A welded box round a crawler's hydraulic motor needs an inboard frame that takes a removable sheet cover. Dimensions are from the drive axis, x rearward, z up.

- The box wall, 6 mm thick, has outer corners at (-295, -165), (66, -160), (160, -66), (160, 66), (66, 160), (-173, 160) and (-318, 100). The front side meets the machine's frame.
- Through this part a fitter must reach twelve M16 cap screws, with 24 mm heads, on a 244 mm circle, and hose nuts on a valve block 196 mm high.
- Steering pushes the drive sideways, and the box must resist racking between the drive and the frame.
- The cover comes off for service and is exposed to mud and vibration.
- 300 needed yearly.

Access and stiffness compete here: a large opening serves the fitter, and a closed plate serves the box. I split the plate at x -163. Behind that line is the opening. Ahead of it the plate is solid up to the frame, where it braces the box like a web.

The screw heads reach 122 + 12 = 134 mm from the axis. A 25 mm wide rim puts the opening's flats at 135 mm, so every head can be reached. The opening's two front corners have 40 mm radii, because the load turns from the web into the narrow rim there; the rear ones have 8 mm.

The plate is laser-cut S355, 10 mm thick. That gives the five M8 cover screws 10 mm of thread, so no nuts are needed inside. The holes lie 15 mm in from the edges, clear of the 6 mm wall behind.

CAD program (CadQuery, mm):

```python
"""Housing rim, drawn flat about the drive's axis: x is rearward, y is the brief's z, and z runs through the thickness.

SPROCKET_X and SPROCKET_Z place that axis in the machine, from whose origin REAR_X, CLOSING_LOW, ROOF_KINK_X, ROOF_FRONT_Z and RIM_WEB_X are measured too.
"""

from math import cos, pi, radians, tan
import cadquery as cq

TRACK_PITCH = 72.5
CORD_H = 60
TRACK_H = 100
SPROCKET_TEETH = 23
PITCH_R = SPROCKET_TEETH * TRACK_PITCH / (2 * pi)
SPROCKET_X, SPROCKET_Z = 1203, TRACK_H - CORD_H + PITCH_R
REAR_X, REAR_LEAN, CLOSING_LOW = 892, 5, 138      # the end of the machine's frame beam, at the lower edge of the 16 mm plate that closes it
SHEET_BEND_R = 8
CLOSING_T = 16
HOUSING_FLATS = 320
ROOF_KINK_X = 1030
ROOF_FRONT_Z = 405
BAND_T = 6
RIM_T = 10
RIM_W = 25
COVER_SCREW_INSET = 15
RIM_WEB_X, RIM_WEB_R = 1040, 40        # ahead of this the rim is solid, and closes the box against steering loads
FLOOR_FALL = 5


def inset(points, by):
    """An anticlockwise outline, moved inward."""
    ways = [(cq.Vector(*b) - cq.Vector(*a)).normalized() for a, b in zip(points, points[1:] + points[:1])]
    out = []
    for k, p in enumerate(points):
        a, b = ways[k - 1], ways[k]
        shift = cq.Vector(-a.y - b.y, a.x + b.x) * (by / (1 + a.dot(b)))
        out.append((p[0] + shift.x, p[1] + shift.y))
    return out


def rear_x(z, behind=0):
    """The leaning rear end of the beam at height z."""
    return REAR_X - (z - CLOSING_LOW) * tan(radians(REAR_LEAN)) + behind / cos(radians(REAR_LEAN))


def housing_outline():
    """The motor housing from the side, about the drive's axis, from its lower front corner round to the upper one."""
    flat, facet = HOUSING_FLATS / 2, HOUSING_FLATS / 2 * tan(radians(22.5))
    front = lambda z: (rear_x(SPROCKET_Z + z, CLOSING_T) - SPROCKET_X, z)
    return [front(-flat - FLOOR_FALL), (facet, -flat), (flat, -facet), (flat, facet), (facet, flat), (ROOF_KINK_X - SPROCKET_X, flat), front(ROOF_FRONT_Z - SPROCKET_Z)]


HOUSING = housing_outline()
COVER_SCREWS = [p for k, p in enumerate(inset(HOUSING, COVER_SCREW_INSET)) if k not in (2, 3)]      # none on the rear flat

rear = inset(HOUSING, RIM_W)[1:5]
front = [(RIM_WEB_X - SPROCKET_X, z) for _, z in (rear[-1], rear[0])]
opening = (
    cq.Workplane("XY")
    .polyline(rear + front).close()
    .extrude(RIM_T, both=True)
    .edges("|Z and (not <X)").fillet(SHEET_BEND_R)
    .edges("|Z and <X").fillet(RIM_WEB_R)
)
screw_holes = cq.Workplane("XY").pushPoints(COVER_SCREWS).circle(8 / 2).extrude(RIM_T, both=True)      # M8

result = (
    cq.Workplane("XY")
    .polyline(HOUSING).close()
    .extrude(RIM_T / 2, both=True)
    .edges("|Z").filter(lambda e: e.Center().x > HOUSING[0][0] + 1)      # the two front corners stay sharp
    .fillet(SHEET_BEND_R + BAND_T)
    .cut(opening)
    .cut(screw_holes)
)
```
